The lower member of a glazed cabinet door, 326 mm wide overall, has to hold the pane's bottom edge and join the two stiles; 3,000 are needed a year for steamy bathrooms. Distances are from the door's lower edge and its front face. The stiles are 36 mm wide and 16 mm thick, and meet the rail at 45 degrees, each with two 6 x 25 mm dowels square to the joint, at 16 and 23 mm up and 8 mm back. The pane is 3 mm thick and weighs 18 N. Its edge lies 28 mm up, with a 2.5 mm soft strip behind it that must be squeezed by 0.5 mm. Two clips close over the strip, flat on the door's back, with 3 x 12 mm screws 21 mm up and 94 mm either side of the middle.

The glass and strip make 5.5 mm; less the 0.5 mm squeeze, the rebate must be 5 mm deep. It starts 26 mm up, which gives the pane 2 mm of room, and runs out through the inner edge, leaving a lip 10 mm wide and 11 mm thick in front of the glass.

Oak 36 x 16 mm matches the stiles, so the mitres meet cleanly. Bending is slight: counting only the 11 mm in front of the rebate, 18 N over 326 mm gives about 0.3 MPa.

A mitre is mostly end grain and glues badly, so the dowels do the holding. Their holes slope away from the rebate toward the outer edge. At 13.5 mm deep they still leave about 4 mm of wood there.

The clip screws get pilots 2.1 mm wide and 11.5 mm deep, which stop 4.5 mm short of the front face. The rail is sawn, rebated and bored, with 1 mm radii on the long edges outside the rebate.

CAD program (CadQuery, mm):

```python
"""Door bottom rail."""

import cadquery as cq

INSIDE_W = 332
EASE = 1  # radius on the edges that a hand meets; the others are broken in sanding and drawn square
DOWEL_D = 6
DOWEL_DEEP = 13.5
SIDE_GAP = 3
DOOR_W = INSIDE_W - 2 * SIDE_GAP
DOOR_T = 16
FRAME_W, REBATE_W, GLASS_T = 36, 10, 3
STRIP_T = 2.5
SQUEEZE = 0.5
STRIP_H = GLASS_T + STRIP_T
REBATE_DEEP, REBATE_Y = STRIP_H - SQUEEZE, FRAME_W - REBATE_W
MITRE_DOWELS = (16, 23)  # from the frame's outer edge
CLIP_Y = 21  # from the frame's outer edge
RAIL_CLIPS = [-94, 94]
SCREW_PILOT = (2.1, 11.5)
ON_EDGE = (True, False, False)


def mitred(length, thick):
    outline = [
        (-length / 2, 0),
        (length / 2, 0),
        (length / 2 - FRAME_W, FRAME_W),
        (-length / 2 + FRAME_W, FRAME_W),
    ]
    strip = cq.Workplane("XY").box(length, FRAME_W, thick, centered=ON_EDGE).edges("|X").fillet(EASE)
    return strip.intersect(cq.Workplane("XY").polyline(outline).close().extrude(thick))


length = DOOR_W

member = mitred(length, DOOR_T)

# rebate for the pane
member = member.cut(
    cq.Workplane("XY", origin=(0, REBATE_Y, DOOR_T - REBATE_DEEP))
    .box(length, REBATE_W, REBATE_DEEP, centered=ON_EDGE)
)

for end in (-1, 1):
    for y in MITRE_DOWELS:
        mouth = cq.Plane(
            origin=(end * (length / 2 - y), y, DOOR_T / 2),
            xDir=(0, 0, 1),
            normal=(-end, -1, 0),
        )
        member = member.cut(cq.Workplane(mouth).circle(DOWEL_D / 2).extrude(DOWEL_DEEP))

member = (
    member.copyWorkplane(cq.Workplane("XY", origin=(0, 0, DOOR_T)))
    .pushPoints([(x, CLIP_Y) for x in RAIL_CLIPS])
    .hole(*SCREW_PILOT)
)

result = member
```
